- Carries the wheels of one rubber track under a vehicle's chassis.
- Datum: the front axle, at the beam's mid-height. Level axles at 0, 275, 550, 825 and 1,100 mm, each with a 20 mm shank.
- Each shank passes a steel bush, 48 mm outside and 51 mm long, welded in from the inner side. The axle's collar bears on the beam's outer face.
- Chassis struts, 50 mm square, stand on top at 30, 412.5, 962.5 and 1,190 mm.
- A 50 mm wide idler carrier is welded on top from 1,260 mm back. Its axle lies 80 mm above the datum.
- The track's middle is 135 mm outside the beam's. One wheel may carry 5.9 kN; the belt pulls the idler forward with up to 16 kN.
- Mud, stones, water. 20 a year.

The idler's pull is the hard case. Behind the last strut it bends the beam upright by 16 x 0.08 = 1.3 kN m and sideways by 16 x 0.135 = 2.2 kN m. A 50 x 80 x 4 tube in S235 sees about 66 + 146 MPa from these and 17 MPa of direct load: at most 229 MPa at one corner, against a yield of 235. That margin is very thin, but only at the drive's peak. One loaded wheel between two struts bends it with under 40 MPa.

A closed tube also resists the twist from the wheels' offset, which an open channel would not do well.

It is sawn to 1,410 mm: 50 mm ahead of the front axle, and 100 mm under the carrier. Each level axle has a 21 mm hole in the outer wall and a 49 mm hole in the inner one. The bush enters through the larger and stops against the outer wall, so the axle's nut squeezes the bush and not the tube.

The part in build123d (millimetres):

```python
"""Track beam, along x: the front axle lies at x = -720 and mid-height at z = 0; the rear is toward +x, the outer face toward -y."""

from typing import NamedTuple
from build123d import *

X = (1, 0, 0)
Y = (0, 1, 0)
MY = (0, -1, 0)
MZ = (0, 0, -1)
CUT = Mode.SUBTRACT
PITCH = {3: 0.5, 4: 0.7, 5: 0.8, 6: 1, 8: 1.25, 10: 1.5, 12: 1.75, 14: 2, 16: 2, 20: 2.5}  # ISO coarse threads
CORE = {3: 2.5, 4: 3.3, 5: 4.2, 6: 5, 8: 6.8, 10: 8.5, 12: 10.2, 14: 12, 16: 14}  # tap drills
CLEAR = {3: 3.4, 4: 4.5, 5: 5.5, 6: 6.6, 8: 9, 10: 11, 12: 13.5, 14: 16, 16: 18, 20: 21}  # clearance drills
FIT = 0.04  # play of a spigot in its seat
LEAD = 0.5  # lead-in chamfer
SLOT_RUN = 2  # a dowel's slot is this much longer than wide


class Holes(NamedTuple):
    """A pattern of holes: their mouths, the way out of the face, diameter or thread, and depth.
    kind: drill (through), blind, tap (blind thread), nut (thread right through), ream (blind), slot (for a dowel), pocket (milled) or seat (milled to a fit, with a lead-in)."""
    at: list
    out: tuple
    d: float
    depth: float
    kind: str = "drill"
    passage: float = 0  # depth of a tap drill that goes on beyond its thread
    sink: float = 0  # diameter of a 90 degree countersink
    along: tuple = None  # the way that a slot runs


class Tube(NamedTuple):
    w: float
    h: float
    wall: float
    r: float


def facing(origin, out, along=None):
    return Plane(origin, x_dir=along or (Y if abs(out[0]) > 0.9 else X), z_dir=out)


def grid(xs, ys, zs):
    return [(x, y, z) for x in xs for y in ys for z in zs]


def both(v, about=0):
    return about - v, about + v


BELT_T = 14
LUG_H = 18
WHEEL_D = 220
WHEEL_PITCH = 275
FRONT_WHEEL_Y = -720
AXLE_Z = LUG_H + BELT_T + WHEEL_D / 2
SQUARE, HEAVY, DEEP, RIB = Tube(50, 50, 3, 5), Tube(50, 50, 5, 7.5), Tube(50, 80, 4, 7), Tube(50, 30, 2, 4)  # posts and bed beams are heavy
GIRDER = Tube(50, 100, 5, 7.5)  # the upper rails, which carry the slide ahead of the posts
WHEELS = [(FRONT_WHEEL_Y + k * WHEEL_PITCH, AXLE_Z + DEEP.h * (k == 5)) for k in range(6)]  # the last is the raised idler
SPROCKET_Y = FRONT_WHEEL_Y + 2.5 * WHEEL_PITCH
POST_X, BEAM_X, FRAME_Z = 330, 370, 265
FRONT_BAR_Y = -690
REAR_BAR_Y = 470
OUTRIGGER_Y = both(WHEEL_PITCH, SPROCKET_Y)
OUTRIGGER_X = 541
CROSS_Y = (FRONT_BAR_Y, *OUTRIGGER_Y, REAR_BAR_Y)
BEAM_FACE = BEAM_X + DEEP.w / 2
BEAM_Y = (-770, 640)
DECK_Z = 775
DECK_T = 4
RAIL_TOP = DECK_Z - DECK_T - RIB.h
UPPER_Y = (-990, 800)
RIB_L = 1196
FRAME_TOP, FRAME_UNDER = FRAME_Z + SQUARE.h / 2, FRAME_Z - SQUARE.h / 2
POST_L, HANGER_L = RAIL_TOP - GIRDER.h - FRAME_TOP, FRAME_UNDER - AXLE_Z - DEEP.h / 2
LOWER_RAILS = [b - a - SQUARE.w for a, b in zip(CROSS_Y, CROSS_Y[1:])]
BUSH_D = 48
BEAM_HOLES = Holes([(y, -DEEP.w / 2, 0) for y, _ in WHEELS[:5]], MY, CLEAR[20], DEEP.wall)
BUSH_HOLES = Holes([(y, DEEP.w / 2, 0) for y, _ in WHEELS[:5]], Y, BUSH_D + 1, DEEP.wall)
LANE_X = -55
CLIP_SCREW = 35
RIB_PILOTS = Holes(grid(both(CLIP_SCREW, LANE_X), [0], [-RIB.h / 2]), MZ, 3.4, RIB.wall)
BED_X = (-415, 565)
BED_BEAM_X, BED_HORN_X = both(POST_X - GIRDER.w / 2), (POST_X + GIRDER.w / 2, BED_X[1])
BED_BEAM_TAPS, BED_HORN_TAPS = (Holes(grid(xs, [0], [-HEAVY.h / 2]), MZ, 5, HEAVY.wall, "nut") for xs in ((-275, *both(CLIP_SCREW, LANE_X), 275), (385, 540)))
FLANGE_X = 100
ADAPTER_T = 12
ADAPTER_SHOULDER = (38, 2)
SLIP_RING = (30, 69, 40)
RING_GAP = 1
RING_X = FLANGE_X + ADAPTER_T + ADAPTER_SHOULDER[1]
HAND_CAP_T = 4
HAND_CAP_X = RING_X + SLIP_RING[2] + RING_GAP
HAND = Tube(70, 70, 3, 4)
HAND_X = (HAND_CAP_X + HAND_CAP_T, 234)
HAND_BOLTS = [(x, y) for x in (HAND_X[0] + 7, HAND_X[1] - 7) for y in both(7)]
HAND_HOLES = {s: Holes([(x, y, s * HAND.h / 2) for x, y in HAND_BOLTS], (0, 0, s), CLEAR[4], HAND.wall) for s in (-1, 1)}
LEAD_WAY_X = 186
HAND_WAYS = [Holes([(LEAD_WAY_X, 0, -HAND.h / 2)], MZ, 20.5, HAND.wall), Holes([(LEAD_WAY_X, HAND.w / 2, 0)], Y, 16.5, HAND.wall)]


def dowel_slot(holes):
    with BuildSketch(facing(holes.at[0], holes.out, holes.along)) as sketch:
        SlotCenterToCenter(SLOT_RUN, holes.d + FIT)
    return sketch.sketch


def bore(*patterns):
    for holes in patterns:
        down = (Align.CENTER, Align.CENTER, Align.MAX)
        with Locations(*[facing(p, holes.out) for p in holes.at]):
            Cylinder(holes.d / 2, holes.depth, align=down, mode=CUT)
            if holes.kind == "tap":
                Cylinder(CORE[holes.d] / 2, holes.passage or holes.depth + 3 * PITCH[holes.d], align=down, mode=CUT)
            if holes.kind in ("ream", "slot"):
                Cylinder(holes.d / 2 - 0.1, holes.depth + 1, align=down, mode=CUT)
            if holes.kind == "seat":
                Cone(holes.d / 2, holes.d / 2 + LEAD, LEAD, align=down, mode=CUT)
            if holes.sink:
                Cone(holes.d / 2, holes.sink / 2, (holes.sink - holes.d) / 2, align=down, mode=CUT)
        if holes.kind == "slot":
            extrude(dowel_slot(holes), -holes.depth, mode=CUT)


def tube(section, xs, *holes):
    with BuildPart() as part:
        with BuildSketch(Plane.YZ.offset(xs[0])):
            RectangleRounded(section.w, section.h, section.r)
            RectangleRounded(section.w - 2 * section.wall, section.h - 2 * section.wall, section.r - section.wall, mode=CUT)
        extrude(amount=xs[1] - xs[0])
        bore(*holes)
    return part.part


def vent(x, section=SQUARE):
    """Lets the air out of a tube that is welded shut."""
    return Holes([(x, 0, -section.h / 2)], MZ, 5, section.wall)


TUBES = {"cross_bar": (SQUARE, both(BEAM_FACE)), "outrigger": (SQUARE, both(OUTRIGGER_X), vent(0)), "post": (HEAVY, (0, POST_L), vent(40, HEAVY)), "hanger": (SQUARE, (0, HANGER_L), vent(HANGER_L / 2)),
         **{f"{name}_rail": (SQUARE, (0, length), vent(length / 2)) for name, length in zip(("front", "middle", "rear"), LOWER_RAILS)},
         "upper_rail": (GIRDER, UPPER_Y), "track_beam": (DEEP, BEAM_Y, BEAM_HOLES, BUSH_HOLES), "deck_rib": (RIB, both(RIB_L / 2), RIB_PILOTS),
         "bed_beam": (HEAVY, BED_BEAM_X, BED_BEAM_TAPS), "bed_horn": (HEAVY, BED_HORN_X, BED_HORN_TAPS),
         "hand_tube": (HAND, HAND_X, *HAND_HOLES.values(), *HAND_WAYS)}

result = tube(*TUBES['track_beam'])
```
